- Centre cutter of a tunnelling head that turns in sand, clay and cobbles. It also covers the screws that hold the head on its shaft.
- Datum: the front face of the head's 60 mm plate, on the axis. The plate has a 200 mm bore, with a 1 mm chamfer at its mouth.
- Inside the bore, screw heads rise to 16 mm below the datum. Six M16 threads on a 152 mm circle begin 52 mm below it. Their screws have bonded seals, 24 mm wide and 1.5 thick, under the heads.
- An O-ring lies in the plate's face, in a groove from radius 105.5 to 112.5; it must be covered, to keep slurry out.
- Three bars lie on the plate, 120° apart, each straight outward from an M16 thread, with flat inner sides 131 mm from the axis.
- Six wear bars, 110 × 16 × 12 mm, will be welded on.
- If one rock meets the centre, it can take the whole 2.3 MN of thrust.
- Six a year.

The part has to split the ground, carry wear bars and seal a bore. A blunt six-sided pyramid, 100 high with a rounded point, does the first two. Its flats stand 128 from the axis, 3 inside the plate's bars, and its corners are cut back to seats for the wear bars.

I sand-cast it in steel: turning and milling this shape from solid would waste most of the block. The pilot faces up in the mould, and a 6 mm skirt has slight draft.

Only the back is turned. A 199.8 pilot centres it, and its 12 depth stays 4 clear of the screw heads. The flat round the pilot covers the O-ring. With the groove taken off it still has almost 20,000 mm², so 2.3 MN presses with some 116 MPa.

The six M16 screws sink into 26 mm counterbores under the flats, which leaves the ridges whole for their bars. The bonded seals lie on the counterbores' floors, since slurry would otherwise run along the screws into the bore.

The part in CadQuery (millimetres):

```python
"""Nose. The centre cutter, and the cover of the screws that hold the head on the shaft."""

from math import atan2, cos, degrees, hypot, radians, sin, sqrt
import cadquery as cq

LEAD_IN = 1
NOSE_H = 100
NOSE_FLAT_R, NOSE_RIDGE_R, NOSE_SKIRT, NOSE_TIP_R = 128, 143, 6, 33
DOME_R, DOME_H = 26, 13  # the nose's rounded point
NOSE_PILOT_D, NOSE_PILOT_H, NOSE_PLAY, NOSE_DRAFT, NOSE_BOLT_R, NOSE_SEAT = 200, 12, 0.1, 0.2, 76, 16.5


def polar(radius, angle):
    return radius * cos(radians(angle)), radius * sin(radians(angle))


def circle_of(radius, count, first=0):
    return [polar(radius, first + 360 * k / count) for k in range(count)]


CLEAR = {4: 4.5, 6: 6.6, 8: 9, 10: 11, 12: 13.5, 16: 17.5, 20: 22, 24: 26, 36: 39}

NOSE_SPOTS = circle_of(NOSE_BOLT_R, 6)


def nose_level(ridge_r, z):
    """A hexagon whose corners are cut back to flats for the wear bars."""
    flat_r = ridge_r * NOSE_FLAT_R / NOSE_RIDGE_R
    half_flat = 2 * ridge_r - sqrt(3) * flat_r
    corner_r, corner_angle = hypot(flat_r, half_flat), degrees(atan2(half_flat, flat_r))
    corners = [polar(corner_r, 60 * k + side * corner_angle) for k in range(6) for side in (-1, 1)]
    return cq.Wire.makePolygon([cq.Vector(x, y, z) for x, y in corners], close=True)


NOSE_COUNTERBORE, PYRAMID_H = 26, NOSE_H - DOME_H


def nose_pyramid():
    levels = [nose_level(NOSE_RIDGE_R + NOSE_DRAFT, 0), nose_level(NOSE_RIDGE_R, NOSE_SKIRT), nose_level(NOSE_TIP_R, PYRAMID_H)]
    pyramid = cq.Workplane(obj=cq.Solid.makeLoft(levels, True))

    sphere_r = (DOME_R**2 + DOME_H**2) / (2 * DOME_H)
    mid_r, mid_h = polar(sphere_r, 90 - degrees(atan2(DOME_H, DOME_R)))
    dome = (
        cq.Workplane("XZ")
        .moveTo(0, PYRAMID_H)
        .lineTo(DOME_R, PYRAMID_H)
        .threePointArc((mid_r, NOSE_H - sphere_r + mid_h), (0, NOSE_H))
        .close()
        .revolve(360, (0, 0), (0, 1))
    )
    return pyramid.union(dome)


pilot = (
    cq.Workplane("XY")
    .circle(NOSE_PILOT_D / 2 - NOSE_PLAY)
    .extrude(-NOSE_PILOT_H)
    .faces("<Z")
    .edges()
    .chamfer(LEAD_IN)
)

result = (
    nose_pyramid()
    .union(pilot)
    .copyWorkplane(cq.Workplane("XY", origin=(0, 0, NOSE_H)))
    .pushPoints(NOSE_SPOTS)
    .cboreHole(CLEAR[16], NOSE_COUNTERBORE, NOSE_H - NOSE_SEAT)
)
```
